This is the long bone of a robot finger, 2,000 a year. It holds two drives and is the only structure between the knuckle and the middle joint, 37.5 mm further on. Heights are from the knuckle axis; y points to the back.

Each drive's plug is 14 mm wide, flat in front at y −5, and half round behind, with radius 7 about y 2.6. The lower plug ends at height 15.8 mm, and its 12 mm motor goes on to 21.1 mm, touching nothing. The upper plug ends at 21.7 mm. M1.6 threads in both plugs' sides lie at y −2, heights 11.2, 14.4, 23.1 and 26.3 mm. Boards, cable and guards in front need room 8.8 mm wide out to y −6.1, narrowing to 5.6 mm at y −6.9.

The knuckle's cheeks, of radius 4.7 mm, turn from −20 to 90°; the next link's, of radius 5 mm, from −20 to 105°. A soft pad will cover the palm side. The next finger stands 21 mm away. Peak torque is 0.9 N m at the knuckle, a knock makes that 2.0 N m, and the motors' heat must get out.

The drives nearly fill the space, so the link is a thin sleeve round them. I mill it from 7075: it carries the motors' heat, and 1.4 mm walls can hold countersunk screws. At 2,000 a year a casting die wouldn't pay.

Both plugs slide in from their own ends and stand on a web between heights 15.8 and 21.7 mm. A 12.3 mm hole through the web gives the lower motor its room, and a channel in front passes board and cable. Two screws a side, 3.2 mm apart, take each drive's torque as a couple: 0.9 / (2 × 0.0032) = 140 N a screw at the knuckle, and 310 N in a knock.

The back is 18.2 mm wide, which leaves 2.8 mm to the next finger. The palm side is set in by 0.7 mm and slopes to a round keel, so the pad lies flush. Scoops at both ends clear the neighbours as they fold. At the upper end the back has a set-in lip, which the next link passes over when it stretches back.

The model, in build123d:

```python
"""First link."""

import functools
import math
from build123d import *

FAR = 60
FIRST = 37.5
THUMB_FIRST = 42
THUMB_ROLL = 30
M16_FREE = 1.8
M16_HEAD = 2.8
MOTOR_Y = 2.6
MOTOR_ROOM_D = 12.3
FIT = 0.03  # a side, where a plug slides in or glue lies
PLUG_W, PLUG_FRONT, PLUG_END, PLUG_R = 14, -5, -15.8, 2
PLUG_SCREW_X = 8.15
PLUG_SCREW_Y = -2
PLUG_SCREW_Z = (-11.2, -14.4)
FORK_R = 5
FORK_SLOPE = 38
LIP_Y = 5.85
LIP_FOOT = 0.6
LIP_TOP = 0.95
LIP_GAP = 0.45
HALF_W, BACK_Y, BACK_R, SEAM_Y = 9.1, 11.1, 6.9, 4.2
CORE_X, CORE_FRONT, KEEL, FLANK_R, KEEL_R = 8.4, -8.5, 30, 4, 8  # under the pads, two flanks slope to a round keel
CHANNEL_W, CHANNEL_SIDE, CHANNEL_FLAT, CHANNEL_Y, CHANNEL_R, WEB_SLOT_Y = 12, -5.3, 5.8, -7.1, 1.6, -1  # room for board, guard and cable
HOOD = [(12, -1.9), (0.5, -5.6, 5)]
MIDDLE_SCOOP = [*HOOD, (-5, -6.1, 2.3), (-10, -15.6)]
KNUCKLE_SCOOP = [(-10, 13.6), (-4.6, 5.4, 2.3), (5.4, 5.4, 4.7), (5.4, -0.4, 1), (12, -0.4)]
THUMB_BACK_R = 8.4


def turn(angle):
    return math.cos(math.radians(angle)), math.sin(math.radians(angle))


def outline(points, plane=Plane.XY):
    """A polygon; a third number rounds that corner."""
    with BuildSketch() as sketch:
        Polygon(*[p[:2] for p in points], align=None)
        for u, v, radius in (p for p in points if len(p) > 2):
            fillet(sketch.vertices().sort_by_distance((u, v, 0))[0], radius)
    return plane * sketch.sketch


def raised(points, by):
    return [(p[0], p[1] + by, *p[2:]) for p in points]


def plug_section(play=0.0, plane=Plane.XY):
    """The body of a drive, and with play the socket that takes it."""
    half = PLUG_W / 2 + play
    with BuildSketch() as sketch:
        with BuildLine():
            FilletPolyline((half, MOTOR_Y), (half, PLUG_FRONT - play), (-half, PLUG_FRONT - play), (-half, MOTOR_Y), radius=PLUG_R if not play else CHANNEL_R)
            ThreePointArc((-half, MOTOR_Y), (0, MOTOR_Y + half), (half, MOTOR_Y))
        make_face()
    return plane * sketch.sketch


def mirrored(right):
    return [*right, *[(-p[0], *p[1:]) for p in reversed(right) if p[0]]]


def channel_section(back, plane=Plane.XY):
    return outline(mirrored([(CHANNEL_FLAT / 2, CHANNEL_Y, FLANK_R), (CHANNEL_W / 2, CHANNEL_SIDE, CHANNEL_R), (CHANNEL_W / 2, back, CHANNEL_R)]), plane)


def keel(more=0.0, crown=0.0):
    """The right half of a sleeve's palm side; with more and crown, of the pad on it."""
    (c, s), half, radius = turn(KEEL), CORE_X + more, KEEL_R + more
    point = CORE_FRONT - more - crown - radius * (1 / c - 1)
    return [(0, point, radius), (half, point + half * s / c, FLANK_R + more)]


def link_section(plane, radius=BACK_R, swell=0.0):
    """A sleeve: the full width at the back, and set in under the pad."""
    with BuildSketch() as sketch:
        add(outline(mirrored([(HALF_W, 0), (HALF_W, BACK_Y + swell, radius - 0.1)])))
        split(bisect_by=across(0, 0, SEAM_Y))
        add(outline(mirrored([*keel(), (CORE_X, SEAM_Y)])))
    return plane * sketch.sketch


def sides(x, y, z):
    """The two outer faces of a cheek or wall, for screws along the joint's axis."""
    return [Location(Plane((s * x, y, z), x_dir=(0, 0, 1), z_dir=(s, 0, 0))) for s in (1, -1)]


def plug_screws(drive=Location()):
    return [drive * at for z in PLUG_SCREW_Z for at in sides(PLUG_SCREW_X, PLUG_SCREW_Y, z)]


@functools.cache
def sunk_hole(free, head, depth, above):
    """A countersunk hole under z = 0, cleared above it."""
    with BuildPart() as hole:
        revolve(outline([(0, -depth), (free / 2, -depth), (free / 2, (free - head) / 2), (head / 2, 0), (head / 2, above), (0, above)], Plane.XZ), Axis.Z)
    return hole.part


def plug_screw_holes(drive=Location()):
    return [at * sunk_hole(M16_FREE, M16_HEAD, 2, 0.4) for at in plug_screws(drive)]


def level(z, drive=Location()):
    return Plane(drive * Pos(0, 0, z))


def across(x, z, y):
    """A plane at depth y whose normal points to the back of the hand."""
    return Plane((x, y, z), x_dir=(1, 0, 0), z_dir=(0, 1, 0))


BASE_DRIVE = Rot(0, 180, 0)  # the first link's lower drive points its tongue at the knuckle
TOP_DRIVE = {False: Pos(0, 0, FIRST), True: Pos(0, 0, THUMB_FIRST) * Rot(0, 0, THUMB_ROLL)}


def drive_socket(drive, floor=None):
    """The plug stands on a ledge; under that a longer gearmotor and its tail have room down to the floor, and touch nothing."""
    with BuildPart() as room:
        with BuildSketch(level(PLUG_END)):
            add([plug_section(FIT), channel_section(WEB_SLOT_Y)])
        extrude(amount=FAR)
        if floor:
            with BuildSketch(level(floor)):
                with Locations((0, MOTOR_Y)):
                    Circle(MOTOR_ROOM_D / 2)
                add(channel_section(WEB_SLOT_Y))
            extrude(amount=PLUG_END - floor)
    return drive * room.part


def back_section(radius, inset, z):
    return outline(mirrored([(HALF_W - inset, 0), (HALF_W - inset, BACK_Y - inset, radius - inset)]), level(z))


def lip_band(thumb, play):
    """The set-in band at the back of a sleeve's upper end."""
    with BuildPart() as lip:
        loft([back_section(THUMB_BACK_R if thumb else BACK_R, inset - play, z) for inset, z in ((LIP_FOOT, -7), (LIP_FOOT, -2), (LIP_TOP, 1), (LIP_TOP + 0.5, 3))], ruled=True)
    return lip.part


def hood_lip(thumb):
    c, s = turn(FORK_SLOPE - 90)
    top = FORK_R + LIP_GAP
    with BuildPart() as lip:
        add(lip_band(thumb, 0))
        extrude(outline([(LIP_Y, -6), (12, -6), (12, (top - 12 * c) / s), (LIP_Y, (top - LIP_Y * c) / s)], Plane.YZ), amount=FAR, both=True, mode=Mode.INTERSECT)
    return lip.part


with BuildPart() as link:
    extrude(link_section(level(-1)), amount=FIRST + 2, dir=(0, 0, 1))
    extrude(outline(KNUCKLE_SCOOP + raised(MIDDLE_SCOOP, FIRST), Plane.YZ), amount=FAR, both=True, mode=Mode.INTERSECT)
    add(TOP_DRIVE[False] * hood_lip(False))
    add([drive_socket(BASE_DRIVE, -FIRST - PLUG_END), drive_socket(TOP_DRIVE[False])], mode=Mode.SUBTRACT)
    add(plug_screw_holes(BASE_DRIVE) + plug_screw_holes(TOP_DRIVE[False]), mode=Mode.SUBTRACT)

result = link.part
```
